Two conductors run face to face through one ferrite core above an RF transistor, so that their direct currents cancel in the core. This part is one of them. It brings 22.5 A from the 58 V rail to a drain. A generator holds four; we build 500 generators a year, so 2,000 parts.

Datum, in mm: x along the core from its middle, y from the insulating film's face, z from the board's top.

- Core: split sleeve, 26 outside, 12.8 ± 0.25 bore, 28.6 ± 0.8 long, axis at z 16.5.
- Second conductor: the same part turned half round the z axis, behind the 0.125 film, in the same bore.
- Solder pads: drain at x -22.5, rail at x 30, both reaching out to y 7.
- Transistor under the core: x ±15.6, top at z 2.4.
- Board edges: x ±35.

The bore decides the section. Two 1 mm straps with the film between them are 2.1 mm thick; at 12 mm height their diagonal is √(12² + 2.1²) = 12.2 mm, which enters even the smallest bore, 12.55 mm. A bar 12.4 mm high would make it √(12.4² + 2.1²) = 12.58 mm. That enters a 12.8 mm bore, but is 0.03 mm too much for the smallest, where the core's halves wouldn't close round the straps. The current density in the bar is 22.5 / 12 = 1.9 A/mm².

The film has to enter the same bore. I ask its designer to bring its bar down from 12.7 to 12.3 mm high, which still leaves 0.15 mm of film past each edge of the strap.

I laser-cut the strap from 1 mm copper and tin it for soldering. It is an arch: a straight bar through the core, with a wing down each end. The 31 mm opening between the wings leaves 1.2 mm at either end of the core. The wings stop 4 mm above the board, 1.6 mm over the transistor, so that only the feet touch down.

Each foot is 6 mm wide and bent outwards, away from the film, to lie flat on its pad. It carries 22.5 / 6 = 3.8 A/mm². Because both feet point to the same side, a second strap turned half round fits against the first, and one part serves both drains.

The model, in OpenSCAD:

```openscad
// Choke strap. Two lie face to face in one core, and feed the drains from opposite ends: a bifilar turn. Their direct currents cancel,
// and they short the even harmonics through about 5 nH.

$fn = 96;

LUG_T = 1;
STRAP = [66, 12];  // feed choke; two and their film enter the smallest bore, 12.55
STRAP_ARCH = 31;
STRAP_LIFT = 4;
STRAP_FOOT = [6, 7];
STRAP_FEET = [-22.5, 30];  // feet on drain and rail
CHOKE_Z = 16.5;
eps = 0.01;

// An L of sheet, height by length, bent to an inside radius of one thickness.
module folded(height, length, t, width) {
    step = 360 / $fn;
    linear_extrude(width, center = true)
        polygon(concat(
            [[t, height], [0, height]],
            [for (a = [180 : step : 270]) 2 * t * [1 + cos(a), 1 + sin(a)]],
            [[length, 0], [length, t]],
            [for (a = [270 : -step : 180]) t * [2 + cos(a), 2 + sin(a)]]
        ));
}

// The outline of the feed choke: a bar through its core, and a wing down each end.
module arch() {
    difference() {
        translate([-STRAP[0] / 2, STRAP_LIFT])
            square([STRAP[0], CHOKE_Z + STRAP[1] / 2 - STRAP_LIFT]);
        translate([-STRAP_ARCH / 2, STRAP_LIFT - eps])
            square([STRAP_ARCH, CHOKE_Z - STRAP[1] / 2 - STRAP_LIFT + eps]);
    }
}

module strap() {
    translate([0, LUG_T, 0])
        rotate([90, 0, 0])
            linear_extrude(LUG_T)
                arch();
    // each foot runs up into its wing by eps
    for (x = STRAP_FEET)
        translate([x, 0, 0])
            rotate([90, 0, 90])
                folded(STRAP_LIFT + eps, STRAP_FOOT[1], LUG_T, STRAP_FOOT[0]);
}

strap();
```
